Needed: an arm that holds a fibre-optic sensor over the passing wire of a coil winding machine.
- It lies on a post 10 mm across, under an M5 × 10 cap screw with a head of 8.5.
- The sensor's axis is 63 mm ahead of the post's axis and 24 above it, parallel to it.
- Sensor: a threaded barrel, M6 × 0.75, held by two nuts 10 across flats, one on each side. It sets its own depth; at work its tip is 7 mm below the post's top.
- A roller turns under the arm, its face 2 mm below the post's top.
- A belt runs between sensor and post, 3.7 mm from the barrel, its edge 2.5 mm below the post's top.
- With the M5 screw loosened, the sensor must swing aside for belt changes, and slide toward the post for setting.
- Sensor and nuts weigh 6 g; there is no other load.
- Dry workshop, 150 a year.

From post to sensor is √(63² + 24²) = 67.4 mm, and a flat strip covers it. It has to be straight, for the roller leaves only 2 mm below it.

At the post end a slot 5.5 wide lets the sensor be drawn in by up to 40 mm and swung round the screw. One screw therefore frees both settings. At working depth, though, the barrel meets the belt after less than 4 mm, so only that much serves for setting. To draw the sensor in further or swing it aside, back the screw off by seven turns and raise the arm by 5.6 mm, which brings the barrel's tip clear of belt and roller; 2.4 mm of thread stays in the post. At the other end a 6.2 hole takes the sensor's barrel. The strip is 12 wide, so the nuts, 11.5 over their corners, stay within it, and 3.2 mm is left on each side of the slot. The screw's head presses on 1.5 mm of that, which is enough to hold 6 g.

Six grams on a 67 mm arm is next to nothing, so 2 mm sheet is ample. Outline, slot and hole come from one laser cut with no bending, and 304 needs no coating afterwards.

The model, in OpenSCAD:

```openscad
// Sensor bracket. The origin is on the post's axis at its top; z runs along that axis, x to the sensor's axis.
// SENSOR_POST and FIBRE_AT are places on the machine, counted rearward and upward; only their difference matters here.

$fn = 96;
eps = 0.01;

CLEAR_5 = 5.5;  // ISO 273

SENSOR_POST = [272, 112];
FIBRE_AT = [209, 136];
SENSOR_ARM_W = 12;
SENSOR_ARM_T = 2;
SENSOR_SLOT_L = 40;
FIBRE_NUT_BORE = 6;

reach = norm(FIBRE_AT - SENSOR_POST);

module rod(d, z0, z1, place = [0, 0]) {
    translate([place[0], place[1], z0])
        cylinder(d = d, h = z1 - z0);
}

// A bar or slot with round ends about a and b.
module strap(a, b, width, z0, z1) {
    hull() {
        rod(width, z0, z1, a);
        rod(width, z0, z1, b);
    }
}

difference() {
    strap([0, 0], [reach, 0], SENSOR_ARM_W, 0, SENSOR_ARM_T);
    strap([0, 0], [SENSOR_SLOT_L, 0], CLEAR_5, -eps, SENSOR_ARM_T + eps);
    rod(FIBRE_NUT_BORE + 0.2, -eps, SENSOR_ARM_T + eps, [reach, 0]);
}
```
